Purpose: to carry a milling spindle with a square body on the end of a robot's tubular spacer. Datum: the spacer's end face and axis.

- Spacer: 130 mm outside, an 80 mm spigot 5 mm long, six M12 screws on a 104 mm circle (first at 30°), and an 8 mm pin at 0° on that circle. The screws go in from the spindle's side.
- Spindle: body 150 mm wide, flat against this part; four M10 threads, 18 mm deep, at ±55 mm along the spacer's 0° line and ±135 mm across it, and two 8 mm pins on the centre line at ±135 mm.
- A conduit clamp with an M12 stud, 18 mm long, sits on the long edge at 0°, 120 mm from its middle toward the spindle's tail.
- Load: 210 kg, 75 mm in front of the spindle's face, with cutting vibration.
- Weight counts as payload. 120 a year.

Stress is small here: even the whole 210 kg bends the plate by only a few MPa. Stiffness and room for screws set its size.

A 150 mm wide flat bar in 6061-T6, sawn to 320 mm, matches the spindle's width, so its long edges need no milling. Its two broad faces do: extruded bar can be some tenths of a millimetre out of flat, and the spindle would rock or be strained on it. So the bar is bought one size thicker, and both faces are milled flat and parallel, down to 30 mm. At ±135 mm the middles of the bolt holes lie 25 mm from the ends.

The M12 heads must vanish under the spindle. Counterbores 13 mm deep hide them and leave 17 mm of clamped metal. From the other side a bore, 80 mm wide and 6 mm deep, takes the spigot with 1 mm to spare. The spindle's M10 screws pass through plain holes from behind, where a hexagon key reaches them beside the spacer.

Reamed holes take the pins, so a changed spindle returns to its place. The 30 mm edge has room for the clamp's M12 thread, 21 mm deep. Edges are brushed and the plate is painted, except in its bore and holes and where spacer, spindle and screw heads bear.

CAD program (build123d, mm):

```python
"""Spindle plate."""

import math
from collections import namedtuple
from build123d import *

LEAD_IN = 0.8
SHEET_EDGE = 0.25  # chamfer brushed onto every edge of the plate
PITCH = {3: 0.5, 4: 0.7, 5: 0.8, 6: 1, 8: 1.25, 10: 1.5, 12: 1.75, 14: 2, 16: 2, 20: 2.5, 24: 3}
CLEARANCE = {3: 3.4, 4: 4.5, 5: 5.5, 6: 6.6, 8: 9, 10: 11, 12: 13.5, 14: 15.5, 16: 17.5, 20: 22, 24: 25}
HEAD = {3: 5.5, 4: 7, 5: 8.5, 6: 10, 8: 13, 10: 16, 12: 18, 14: 21, 16: 24, 20: 30}
PILOT_HEIGHT = 5
SPACER_BORE = 70
SPACER_PCD = 104
SPINDLE_PLATE = (150, 320, 30)
X, Y, Z = Vector(1, 0, 0), Vector(0, 1, 0), Vector(0, 0, 1)
SUBTRACT = Mode.SUBTRACT


def facing(origin, out, x=None):
    """A plane at origin that looks along out."""
    return Plane(origin, x or (Y if abs(Vector(out).X) > 0.9 else X), out)


def polar(r, degrees):
    return r * math.cos(math.radians(degrees)), r * math.sin(math.radians(degrees))


def circle(centre, out, pcd, count, start=None):
    """A bolt circle; its holes straddle the plane's x unless start is given."""
    start = 180 / count if start is None else start
    return [facing(centre, out).from_local_coords(polar(pcd / 2, start + 360 * k / count)) for k in range(count)]


def grid(xs, ys, zs):
    listed = [v if isinstance(v, (list, tuple)) else [v] for v in (xs, ys, zs)]
    return [Vector(x, y, z) for x in listed[0] for y in listed[1] for z in listed[2]]


def both(v, middle=0):
    return [middle - v, middle + v]


def outline(corners):
    """A sketch through corners (x, y) or (x, y, radius)."""
    with BuildSketch() as sketch:
        Polygon(*[c[:2] for c in corners], align=None)
        for x, y, r in (c for c in corners if len(c) > 2):
            fillet(sketch.vertices().sort_by_distance((x, y, 0))[0], r)
    return sketch.sketch


def prism(sketch, plane, height, taper=0):
    with BuildPart() as part:
        with BuildSketch(plane):
            add(sketch)
        extrude(amount=height, taper=taper)
    return part.part


def revolved(corners, plane=Plane.XY):
    """The profile (r, z) or (r, z, radius), turned about the plane's normal."""
    with BuildPart() as part:
        with BuildSketch(Plane(plane.origin, plane.x_dir, -plane.y_dir)):
            add(outline(corners))
        revolve(axis=Axis(plane.origin, plane.z_dir))
    return part.part


def block(xs, ys, zs, r=0):
    """A box between these limits, with upright edges of radius r."""
    corners = [(xs[0], ys[0]), (xs[1], ys[0]), (xs[1], ys[1]), (xs[0], ys[1])]
    return prism(outline([(*c, r) if r else c for c in corners]), Plane.XY.offset(zs[0]), zs[1] - zs[0])


Holes = namedtuple("Holes", "kind points out d depth through counterbore pitch", defaults=[None, None])


def tapped(points, out, m, depth, through=False, counterbore=None, pitch=None):
    return Holes("tap", points, out, m, depth, through, counterbore, pitch or PITCH[m])


def cleared(points, out, m, depth, sunk=0):
    """Clearance holes for screws, counterbored if sunk is given."""
    return Holes("drill", points, out, CLEARANCE[m], depth, True, (HEAD[m] + 2, sunk) if sunk else None)


def reamed(points, out, d, depth, through=False):
    return Holes("ream", points, out, d, depth, through)


def pilot_drill(holes):
    """Diameter and depth of the drill that opens these holes."""
    if holes.kind == "tap":
        return round(holes.d - holes.pitch + 0.01, 1), holes.depth + 2 * holes.pitch * (not holes.through)
    if holes.kind == "ream":
        return holes.d - 0.2, holes.depth + 0.6 * (not holes.through)
    return holes.d, holes.depth


def hole_solids(patterns):
    solids = []
    for holes in patterns.values():
        d, depth = pilot_drill(holes)
        wide, sunk = holes.counterbore or (holes.d, 0)
        profile = [(0, 2), (wide / 2, 2), *([(wide / 2, -sunk), (holes.d / 2, -sunk)] if sunk else [])]
        if holes.through:
            profile += [(holes.d / 2, -depth - 1), (0, -depth - 1)]
        elif holes.kind == "tap":
            profile += [(holes.d / 2, -holes.depth), (d / 2, -holes.depth), (d / 2, -depth), (0, -depth - 0.3 * d)]
        else:
            profile += [(holes.d / 2, -depth + 0.3 * (holes.d - d)), (0, -depth - 0.3 * d)]
        tool = revolved(profile)
        for k, p in enumerate(holes.points):
            solids.append(Plane(p, z_dir=holes.out[k] if isinstance(holes.out, list) else holes.out).location * tool)
    return solids


Seat = namedtuple("Seat", "at out d height cored fit", defaults=[0, False])


def seat_solids(seats):
    solids = []
    for s in seats.values():
        r = s.d / 2
        rim = [(r, s.height - LEAD_IN), (r + LEAD_IN, s.height)] if s.fit else [(r, s.height)]
        solids.append(revolved([(0, 0), (r, 0), *rim, (0, s.height)], facing(s.at, s.out)))
    return solids


def plate(size, patterns=None, r=0, edge=0):
    with BuildPart() as part:
        add(block(both(size[0] / 2), both(size[1] / 2), (0, size[2]), r))
        if edge:
            chamfer(part.edges().filter_by(Plane.XY) if r else part.edges(), edge)
        if patterns:
            add(hole_solids(patterns), mode=SUBTRACT)
    return part.part


SPINDLE_SCREWS = (both(55), both(135))
SPINDLE_PLATE_SEATS = {"pilot": Seat((0, 0, PILOT_HEIGHT + 1), -Z, SPACER_BORE + 10, PILOT_HEIGHT + 1, fit=True)}
SPINDLE_PLATE_HOLES = {"spacer": cleared(circle(Z * SPINDLE_PLATE[2], Z, SPACER_PCD, 6), Z, 12, SPINDLE_PLATE[2], 13), "spindle": cleared(grid(*SPINDLE_SCREWS, 0), -Z, 10, SPINDLE_PLATE[2]),
                       "spacer pin": reamed(grid(SPACER_PCD / 2, 0, 0), -Z, 8, 11), "spindle pins": reamed(grid(0, SPINDLE_SCREWS[1], SPINDLE_PLATE[2]), Z, 8, 10),
                       "clamp": tapped(grid(SPINDLE_PLATE[0] / 2, 120, SPINDLE_PLATE[2] / 2), X, 12, 21)}
casting = plate(SPINDLE_PLATE, edge=SHEET_EDGE)
seats = SPINDLE_PLATE_SEATS
patterns = SPINDLE_PLATE_HOLES

with BuildPart() as part:
    add(casting)
    for cut in seat_solids(seats):
        add(cut, mode=SUBTRACT)
    add(hole_solids(patterns), mode=SUBTRACT)

result = part.part
```
